Twenty-five reagent dispensers ride in a round tray that the operator lifts out with one hand. Design the tray plate. Datum: its underside, on the axis.

Each dispenser hangs by a 22 mm collar, with a 15.6 mm barrel below, and must stand at radius 125, evenly spaced. A key on each hangs down 17.3 mm outward of its centre, over the plate's rim. The plate rests on a hub of 50 mm diameter with a 30 mm neck rising through it and three M4 threads at radius 20, 120 degrees apart. Four legs, 9.5 mm thick with M4 threads, go below at radius 93, at 45, 125, 225 and 315 degrees.

A plunger presses one dispenser at a time with 40 N. A fixed post at radius 141 stands 0.5 mm below the plate under that place. Reagents and ethanol drip on it. 250 a year.

The dispenser's key fixes the rim: 142 mm radius leaves it 0.3 mm. Twenty-five 16 mm holes at radius 125 then have 9 mm of plate outside them and 15 mm between them.

Under the plunger the rim dips onto the post, which takes about 34 of the 40 N, as it stands much nearer than the hub. That bends the plate with 34 N x 16 mm = 0.55 N m. Even if one 15 mm web took it all, 3.04 mm sheet would see 23 MPa, which 5052-H32 carries easily.

One hand lifts it, so aluminium is the choice, and six 40 mm openings between hub and legs take out another 60 g. The centre hole is 30.3 mm, a close fit on the neck. Hub and legs have 4.5 mm holes for screws from above.

The plate is laser cut flat, tumbled because hands hold its rim, and anodised black.

The part in OpenSCAD (millimetres):

```openscad
// Reagent tray.

$fn = 96;

AT = 3.04;  // aluminium panels and discs
REAGENTS = 25;
REAGENT_R = 125;
TRAY_R = 142;
TRAY_SCREWS = [60, 180, 300];
DISC_R = 99;  // the disc below, which turns the tray; its rim has a notch for each leg
LEGS = [45, 125, 225, 315];  // uneven, so that the legs drop into the disc's notches one way only

// holes of diameter d at the given angles on a circle of radius r
module holes(angles, r, d) {
    for (a = angles)
        rotate(a) translate([r, 0]) circle(d = d);
}

linear_extrude(AT)
    difference() {
        circle(TRAY_R, $fn = 360);
        circle(d = 30.3);
        holes(TRAY_SCREWS, 20, 4.5);
        holes(LEGS, DISC_R - 6, 4.5);
        holes([for (k = [0 : REAGENTS - 1]) 360 * k / REAGENTS], REAGENT_R, 16);
        holes([0 : 60 : 300], 60, 40);
    }
```
